- Houses a clock's works and hangs it in a case bored 51.4 mm, with a 0.8 mm chamfer on the bore's front edge. Datum: the case's front face and the bore's axis; z runs backward, x right and y up seen from behind.
- Works: plates 49.6 mm across; two stud collars end at z 27.2, with M2 threads going on through at (0, ±20.6).
- The back cover's inner face is at z 28.
- Must let through: a 5.4 mm knob at (0, 0); a 5.8 mm key stem at (0, 12); a 0.9 x 0.4 mm tongue swinging ±42° at radius 9.8 about (15.6, -1.1), middle toward 176°; a spanner on a 4 mm nut at (15.6, -1.1).
- A case rib, 2 mm wide, reaches down to radius 24.4 at the top, z 26.1 to 28. It keeps the dial upright within 3° against 12 N.
- In front: a 56 mm glass, and a bezel of 57.7 mm bore that slips over.
- Keeps dust out. 20,000 a year.

A deep round shell with a shoulder is a drawing job, so I use 0.5 mm brass C260. The blank comes to about 98 mm, 1.9 times the cup's diameter, which is too much for one safe draw; it takes two. All bends have a 1 mm inner radius, two thicknesses.

Outside it measures 51 mm, 0.2 mm clear of the bore all round, and inside 50 mm, 0.2 mm clear of the plates. The floor lands on the stud collars at z 27.2. The shoulder bears on the case's face, and in front of it the mouth widens to 56.5 mm inside for the glass and 57.5 mm outside for the bezel.

Openings are pierced after drawing, so they don't stretch. The tongue gets a 2.4 mm slot, the nut a 7 mm hole. For the rib a 3.5 mm hole is drilled at 45° through the floor's top corner. It leaves at least 0.3 mm each side of the rib, and less than 1° of turn.

CAD program (OpenSCAD, mm):

```openscad
/* Cup. Here z = 0 is the inner face of the works' front plate, 6.9 mm behind the case's front face. */

$fn = 96;

function polar(r, angle, about = [0, 0]) = about + r * [cos(angle), sin(angle)];

// points of an arc, without its last one
function arc(about, r, start, end, steps = 8) =
    [for (i = [0 : steps - 1]) polar(r, start + (end - start) * i / steps, about)];

BODY_DEPTH = 29.5;
PLATE_Y = 22.6; // from the back of the case to z = 0
PLATE_T = 1.2;
GAP = 16.5;
PLATE_BACK = GAP + PLATE_T;
STUDS = [[0, 20.6], [0, -20.6]];
STUD_COLLAR = 2.6;
GREAT_PAIR = [0.4, 52, 8];

function span(pair) = pair[0] * (pair[1] + pair[2]) / 2;

KEY = polar(span(GREAT_PAIR), 90);
BALANCE_ANGLE = -4;
BALANCE = polar(15.6, BALANCE_ANGLE);
SLOT_R = 9.8;
SLOT_W = 1.2;
SLOT_HALF = 42;
SLOT_ANGLE = BALANCE_ANGLE + 180;
SHEET = 0.5;
DRAW_R = 1.25;
CASE_BACK = PLATE_Y;
CASE_FRONT = PLATE_Y - BODY_DEPTH;
CUP_R = (51 - SHEET) / 2;
CUP_FLOOR = PLATE_BACK + STUD_COLLAR + SHEET / 2;
CUP_STEP = CASE_FRONT - SHEET / 2;
MOUTH_R = 28.5;
MOUTH_END = CUP_STEP - 3;
NOTCH_D = 3.5;
NOTCH_AT = [0, CUP_R - 0.4, CUP_FLOOR - 0.4];
BEARING_HOLE = 7;
KEY_HOLE = 6.4;
KNOB_HOLE = 7.4;
STUD_HOLE = 2.4;

module pressed_cup() { // 51 mm insert cup
    t = SHEET / 2;
    floor_bend = [CUP_R - DRAW_R, CUP_FLOOR - DRAW_R];
    step_bend = [CUP_R + DRAW_R, CUP_STEP + DRAW_R];
    mouth_bend = [MOUTH_R - DRAW_R, CUP_STEP - DRAW_R];
    rotate_extrude($fn = 144)
        polygon(concat(
            // outer face, from the floor to the mouth
            [[0, CUP_FLOOR + t]],
            arc(floor_bend, DRAW_R + t, 90, 0),
            [[CUP_R + t, CUP_FLOOR - DRAW_R]],
            arc(step_bend, DRAW_R - t, 180, 270),
            [[CUP_R + DRAW_R, CUP_STEP + t]],
            arc(mouth_bend, DRAW_R + t, 90, 0),
            [[MOUTH_R + t, CUP_STEP - DRAW_R], [MOUTH_R + t, MOUTH_END]],
            // inner face, back to the floor
            [[MOUTH_R - t, MOUTH_END]],
            arc(mouth_bend, DRAW_R - t, 0, 90),
            [[MOUTH_R - DRAW_R, CUP_STEP - t]],
            arc(step_bend, DRAW_R + t, 270, 180),
            [[CUP_R - t, CUP_STEP + DRAW_R]],
            arc(floor_bend, DRAW_R - t, 0, 90),
            [[CUP_R - DRAW_R, CUP_FLOOR - t], [0, CUP_FLOOR - t]]
        ));
}

module arc_slot(radius, width, middle, half) {
    start = middle - half;
    end = middle + half;
    inner = radius - width / 2;
    outer = radius + width / 2;
    polygon(concat(
        arc(BALANCE, outer, start, end, 32),
        arc(polar(radius, end, BALANCE), width / 2, end, end + 180, 24),
        arc(BALANCE, inner, end, start, 32),
        arc(polar(radius, start, BALANCE), width / 2, start + 180, start + 360, 24)
    ));
}

module round_holes(points, diameter) {
    for (p = points)
        translate(p)
            cylinder(d = diameter, h = CASE_BACK);
}

module notch() {
    translate(NOTCH_AT)
        rotate([-45, 0, 0])
            cylinder(d = NOTCH_D, h = 6, center = true);
}

module cup() {
    difference() {
        pressed_cup();
        round_holes([[0, 0]], KNOB_HOLE);
        round_holes([KEY], KEY_HOLE);
        round_holes(STUDS, STUD_HOLE);
        linear_extrude(CASE_BACK)
            arc_slot(SLOT_R, 2 * SLOT_W, SLOT_ANGLE, SLOT_HALF);
        round_holes([BALANCE], BEARING_HOLE); // the balance's bearing screw is reached through this one
        notch(); // for the rib of the case
    }
}

cup();
```
